The output of a thin wing servo turns 65 degrees each way between fixed stops. Depths run from the top of the case, along the output axis.

- Arm: standard 25-tooth, 5 mm servo spline, standing 3.3 mm above the case through a 5.4 mm hole; M2.5 screw in its end.
- Bearings: 5 x 9 x 2.5 at 0.4 to 2.9 deep, fitted over the spline; 2 x 6 x 2.5 at 8.9 to 11.4. The shaft must slide out of both for replacement, with 0.05 mm end float.
- Drive: ten-tooth pinion, module 0.3, shifted out by 0.6 module, 5.85 mm away, full teeth 3.05 to 5.8 deep. Reduction 2.9:1.
- Room round the gear: 9.2 mm across. Two other wheels turn below 5.8 deep, the nearer reaching within 1.68 mm of this axis.
- Stops: two horns, radius 3.35 to 4.57, at 5.85 to 7.25 deep, with flanks 79 degrees either side of mid-travel, which points straight away from the pinion.
- Position sensor: a slot 1.1 mm wide with crush ribs, from 11.6 deep; the sensor's shaft ends at 13.1.
- Load: 0.59 N m for seconds, 0.2 for good; 59 N on the arm at mid-travel, 118 N at 60 degrees.
- 2,000 a year.

One piece of 16MnCr5 carries spline, wheel, stop and sensor drive, so no joint adds play.

The wheel has 29 teeth on a 2.6 mm face. It carries 590 / 4.35 = 136 N at about 2,300 MPa, so it is case-hardened to 60 HRC, which bears 2,400 for short.

Both seats are ground 0.004 mm under the bearing bores, so the shaft slides out. A 5.6 mm shoulder meets only the upper bearing's inner ring. Below the spline, a 4.4 mm groove gives the broach its run-out.

The stop tooth fills 14 degrees each side of its middle, so it meets horns at 79 degrees after 65 degrees of travel. It is cut within the wheel's own tooth outline, which lets the hob pass straight through. R1.6 fillets join it to a 2.6 mm neck, slim enough to clear the wheels beside it.

The lower end is a 1 mm tang, sharpened to a wedge that turns the sensor's slot into line.

The model, in FreeCAD:

```python
"""Output gear. z = 0 is the underside of its wheel, 5.65 mm below the top of the case; z runs up to the spline, and the stop tooth points along +x.
Names ending in _Z count from the underside of the case instead."""

import FreeCAD as App
import Part
from FreeCAD import Vector
from math import acos, asin, cos, pi, radians, sin, tan

LOWER_H, MIDDLE_H, COVER_H = 14.4, 7.5, 8
SEAM_Z = LOWER_H + MIDDLE_H
TOP_Z = SEAM_Z + COVER_H
LEAD_IN = 0.3
STAGES = [(7, 21, 0.8, 0.6), (8, 27, 0.8, 0.6), (9, 26, 0.85, 0.7), (9, 26, 0.85, 1.4), (10, 29, 0.85, 2.6)]
_, WHEEL_TEETH, _, FACE = zip(*STAGES)
MODULE = 0.3  # the finest hob, for all stages
SHIFT = 0.6  # a pinion is shifted out, which thickens its rim, and its wheel in by as much
PRESSURE_ANGLE, BACKLASH = 20, 0.008  # off each gear
GEAR_GAP = 0.15  # between wheels
WHEEL_TIP_D = [MODULE * (teeth + 2 - 2 * SHIFT) for teeth in WHEEL_TEETH]
SHIM_T = 0.1
END_FLOAT = 0.05
MOTOR_Z = 19.6
DECK_Z = MOTOR_Z + 0.65
LEVEL_Z = [DECK_Z + SHIM_T + sum(FACE[:stage]) + stage * GEAR_GAP for stage in range(5)]
STEP_Z = LEVEL_Z[1] - SHIM_T
STACK_B_Z = LEVEL_Z[4] + FACE[4]
CEILING_B_Z = STACK_B_Z + SHIM_T + END_FLOAT
OUTPUT_ROOM_D = 9.2
SPLINE_TEETH, SPLINE_D, SPLINE_ROOT_D, SPLINE_GROOVE, SPLINE_GROOVE_FLOOR, SPLINE_PROUD = 25, 4.98, 4.5, 60, 0.08, 3.3
SPLINE_CHAMFER = 0.3
RUN_OUT_D, RUN_OUT_W = 4.4, 0.4  # for the broach, inside the cover
ARM_SCREW_D, ARM_SCREW_PITCH, ARM_THREAD_DEPTH, ARM_DRILL_DEPTH, ARM_COUNTERSINK = 2.5, 0.45, 3.8, 4.8, 2.9
UPPER_BEARING, LOWER_BEARING = (5, 9, 2.5), (2, 6, 2.5)  # MR95 and MR62, open: bore, outside, width
SHAFT_PLAY = 0.004
SEAT_D, JOURNAL_D = UPPER_BEARING[0] - SHAFT_PLAY, LOWER_BEARING[0] - SHAFT_PLAY
SHOULDER_D, SHOULDER_H, NECK_D = 5.6, 0.1, 2.6
UPPER_BEARING_Z = CEILING_B_Z  # the output has the gears' end float, so the cover never loads the balls
LOWER_BEARING_Z = STEP_Z - LOWER_BEARING[2]
SEAT_FLOOR_Z = UPPER_BEARING_Z + UPPER_BEARING[2]
STOP_TOOTH_ANGLE = 14
STOP_TOOTH_H = 1.4
STOP_TOOTH_R = 1.6
TANG_T, TANG_L, TANG_Z = 1, 1.5, LOWER_BEARING_Z - 0.1


def polar(radius, angle):
    return Vector(radius * cos(angle), radius * sin(angle), 0)


def cylinder(diameter, z0, z1):
    return Part.makeCylinder(diameter / 2, z1 - z0, Vector(0, 0, z0))


def face(curves):
    return Part.Face(Part.Wire([curve.toShape() for curve in curves]))


def bore(diameter, z0, z1, lead_in=0):
    """A flat-bottomed bore from its mouth at z0 down to z1, to be cut."""
    mouth, down = Vector(0, 0, z0), Vector(0, 0, -1)
    shapes = [Part.makeCylinder(diameter / 2, z0 - z1, mouth, down)]
    if lead_in:
        shapes.append(Part.makeCone(diameter / 2 + lead_in, diameter / 2, lead_in, mouth, down))
    return shapes


def root_radius(teeth, shift):
    return MODULE * (teeth / 2 - 1.25 + shift)


def half_tooth(teeth, shift, radius):
    """Half the angle that an involute tooth fills at this radius."""
    alpha = radians(PRESSURE_ANGLE)
    local = acos(min(1, MODULE * teeth / 2 * cos(alpha) / radius))
    return (pi / 2 + 2 * shift * tan(alpha) - BACKLASH / MODULE) / teeth + tan(alpha) - alpha - tan(local) + local


def gear_outline(teeth, shift, tip_d):
    """Involute teeth, the first on +x."""
    root, base, tip, pitch = root_radius(teeth, shift), MODULE * teeth / 2 * cos(radians(PRESSURE_ANGLE)), tip_d / 2, 2 * pi / teeth
    middle = (base + tip) / 2

    def flank(tooth, side, radius):
        return polar(radius, tooth * pitch + side * half_tooth(teeth, shift, radius))

    curves = []
    for k in range(teeth):
        curves += [
            Part.LineSegment(flank(k, -1, root), flank(k, -1, base)),
            Part.Arc(flank(k, -1, base), flank(k, -1, middle), flank(k, -1, tip)),
            Part.Arc(flank(k, -1, tip), polar(tip, k * pitch), flank(k, 1, tip)),
            Part.Arc(flank(k, 1, tip), flank(k, 1, middle), flank(k, 1, base)),
            Part.LineSegment(flank(k, 1, base), flank(k, 1, root)),
            Part.Arc(flank(k, 1, root), polar(root, (k + 0.5) * pitch), flank(k + 1, -1, root)),
        ]
    return face(curves)


SEAT_FOOT = FACE[4] + SHOULDER_H
SEAT_TOP = SEAT_FLOOR_Z - END_FLOAT - LEVEL_Z[4]
SPLINE_FOOT = SEAT_TOP + RUN_OUT_W
SPLINE_TOP = TOP_Z + SPLINE_PROUD - LEVEL_Z[4]
NECK_FOOT = STEP_Z - LEVEL_Z[4]
TANG_ROOT = TANG_Z - LEVEL_Z[4]
TANG_END = TANG_ROOT - TANG_L


def spline_groove(depth):
    """Corners of one groove, from the middle of its floor outward along +x."""
    floor = SPLINE_GROOVE_FLOOR / 2
    mouth = floor + depth * tan(radians(SPLINE_GROOVE / 2))
    return [(depth, -mouth), (0, -floor), (0, floor), (depth, mouth)]


def tang_flats(diameter, z0, z1):
    """Two flats from z0 down to a shaft's end at z1, to be cut. They sharpen that end to a wedge, which turns the sensor's slot into line."""
    half = TANG_T / 2
    corners = [(half, z0), (diameter, z0), (diameter, z1), (half - LEAD_IN, z1), (half, z1 + LEAD_IN), (half, z0)]
    profile = Part.makePolygon([Vector(-diameter, y, z) for y, z in corners])
    flat = Part.Face(profile).extrude(Vector(2 * diameter, 0, 0))
    return [flat, flat.mirror(Vector(0, 0, 0), Vector(0, 1, 0))]


def stop_root(side):
    """The fillet between the neck and one flank of the stop tooth: its foot on the neck, its middle, and its foot on the flank."""
    reach, flank = NECK_D / 2 + STOP_TOOTH_R, radians(STOP_TOOTH_ANGLE)
    spread = asin(STOP_TOOTH_R / reach)
    centre = polar(reach, side * (flank + spread))
    neck = polar(NECK_D / 2, side * (flank + spread))
    foot = polar(reach * cos(spread), side * flank)
    middle = centre + ((neck + foot) * 0.5 - centre).normalize() * STOP_TOOTH_R
    return neck, middle, foot


def stop_outline():
    """The neck with the stop tooth, which reaches past the wheel's teeth."""
    near, far = stop_root(-1), stop_root(1)
    radius, flank = OUTPUT_ROOM_D / 2, radians(STOP_TOOTH_ANGLE)
    near_rim, far_rim = polar(radius, -flank), polar(radius, flank)
    return face([
        Part.Arc(far[0], Vector(-NECK_D / 2, 0, 0), near[0]),
        Part.Arc(*near),
        Part.LineSegment(near[2], near_rim),
        Part.Arc(near_rim, Vector(radius, 0, 0), far_rim),
        Part.LineSegment(far_rim, far[2]),
        Part.Arc(*far[::-1]),
    ])


# spline
spline = cylinder(SPLINE_D, SPLINE_FOOT, SPLINE_TOP)
top_edge = max(spline.Edges, key=lambda e: e.CenterOfMass.z)
spline = spline.makeChamfer(SPLINE_CHAMFER, [top_edge])  # lead-in for the arm
corners = [Vector(SPLINE_ROOT_D / 2 + x, y, SPLINE_FOOT) for x, y in spline_groove(0.4)]
groove = Part.Face(Part.makePolygon(corners + corners[:1])).extrude(Vector(0, 0, SPLINE_TOP - SPLINE_FOOT))
spline = spline.cut([groove.rotated(Vector(0, 0, 0), Vector(0, 0, 1), k * 360 / SPLINE_TEETH) for k in range(SPLINE_TEETH)])

# shaft
journal = cylinder(JOURNAL_D, TANG_END, NECK_FOOT)
end_edge = min(journal.Edges, key=lambda e: e.CenterOfMass.z)
journal = journal.makeChamfer(LEAD_IN, [end_edge])
steps = [(NECK_D, NECK_FOOT, -STOP_TOOTH_H), (SHOULDER_D, FACE[4], SEAT_FOOT), (SEAT_D, SEAT_FOOT, SEAT_TOP), (RUN_OUT_D, SEAT_TOP, SPLINE_FOOT)]
shaft = [cylinder(diameter, z0, z1) for diameter, z0, z1 in steps]

# wheel
teeth = gear_outline(WHEEL_TEETH[4], -SHIFT, WHEEL_TIP_D[4])
wheel = teeth.extrude(Vector(0, 0, FACE[4]))

# stop tooth
down = Vector(0, 0, -STOP_TOOTH_H)
stop_tooth = stop_outline().extrude(down).common(teeth.extrude(down))

gear = wheel.multiFuse([stop_tooth, journal, spline] + shaft).removeSplitter()
gear = gear.cut(tang_flats(JOURNAL_D, TANG_ROOT, TANG_END))
gear = gear.cut(bore(ARM_SCREW_D, SPLINE_TOP, SPLINE_TOP - ARM_THREAD_DEPTH, (ARM_COUNTERSINK - ARM_SCREW_D) / 2))
gear = gear.cut(bore(ARM_SCREW_D - ARM_SCREW_PITCH, SPLINE_TOP, SPLINE_TOP - ARM_DRILL_DEPTH))

result = gear
Part.show(result)
```
